This is the front bumper of a hand-pushed wooden display truck, and it also carries two headlamps. Take the middle of the chassis nose's top edge as datum. The nose is 52 mm wide and 10 mm high, with two 4 mm pegs standing 4 mm forward, 19 mm either side of centre and 5 mm down. The lamps are cylinders 18 mm across, lying fore and aft with their axes 39 mm either side and 8 mm up; under each, a 4 mm peg, 4 mm ahead of the nose, reaches down to 9 mm below the datum. The front wheels' outer faces are 102 mm apart, and their treads begin 3 mm behind the nose. A knock of 50 N may press down 48 mm off centre. Indoors, painted; 500 a year.

I make the bumper as wide as the wheels, 102 mm, from acacia bar 15 mm high and 8 mm thick. The ends are mitred at 35 degrees with straight saw cuts. At the chassis edge the knock gives 50 x 22 = 1,100 Nmm, which is under 4 MPa in this section.

The lamps would touch a flat top along a single line, so each gets a cove of 9.1 mm radius, about 1 mm deep, that gives the glue an area. The lamp holes are 4.1 mm across and go 11.5 mm below the top edge, past the end of the peg, which leaves room for the drill's point and spare glue. They leave about 2 mm of wood in front and behind.

The two holes in the back are only 4.2 mm deep, so that the drill's point doesn't come through the front. That is a short grip for a 4 mm peg, and the price of a slim bumper.

The model, in CadQuery:

```python
"""Bumper. The origin is the middle of the upper front edge."""

from math import radians, tan
import cadquery as cq

WIDTH = 102
GLUE = 0.1
CHASSIS_T = 10
BUMPER_H, BUMPER_T, BUMPER_MITRE = 15, 8, 35
LAMP_D = 18
LAMP_X = 39
LAMP_SEAT = 1  # each lamp is bedded this deep in a cove of the bumper
SEAT_R, SEAT_Z = LAMP_D / 2 + GLUE, LAMP_D / 2 - LAMP_SEAT  # the cove's radius, and its axis above the bumper
DOWEL_D, DOWEL_L, DOWEL_ROOM = 4, 16, 2.5  # the room beyond a dowel takes the drill's point and spare glue
NOSE_DOWEL_X = 19
NOSE_HOLE = 4.2
LAMP_HOLE = DOWEL_L / 2 + DOWEL_ROOM

face = WIDTH / 2 - BUMPER_T * tan(radians(BUMPER_MITRE))
bumper = (
    cq.Workplane("XY")
    .polyline([(-face, 0), (face, 0), (WIDTH / 2, BUMPER_T), (-WIDTH / 2, BUMPER_T)])
    .close()
    .extrude(-BUMPER_H)
    .pushPoints([(-LAMP_X, BUMPER_T / 2), (LAMP_X, BUMPER_T / 2)])
    .hole(DOWEL_D + GLUE, LAMP_SEAT + LAMP_HOLE)
)
coves = (  # coves for the lamps
    cq.Workplane("XZ")
    .pushPoints([(-LAMP_X, SEAT_Z), (LAMP_X, SEAT_Z)])
    .circle(SEAT_R)
    .extrude(-BUMPER_T)
)
nose_holes = (
    cq.Workplane("XZ", origin=(0, BUMPER_T, 0))
    .pushPoints([(-NOSE_DOWEL_X, -CHASSIS_T / 2), (NOSE_DOWEL_X, -CHASSIS_T / 2)])
    .circle((DOWEL_D + GLUE) / 2)
    .extrude(NOSE_HOLE)
)

result = bumper.cut(coves).cut(nose_holes)
```
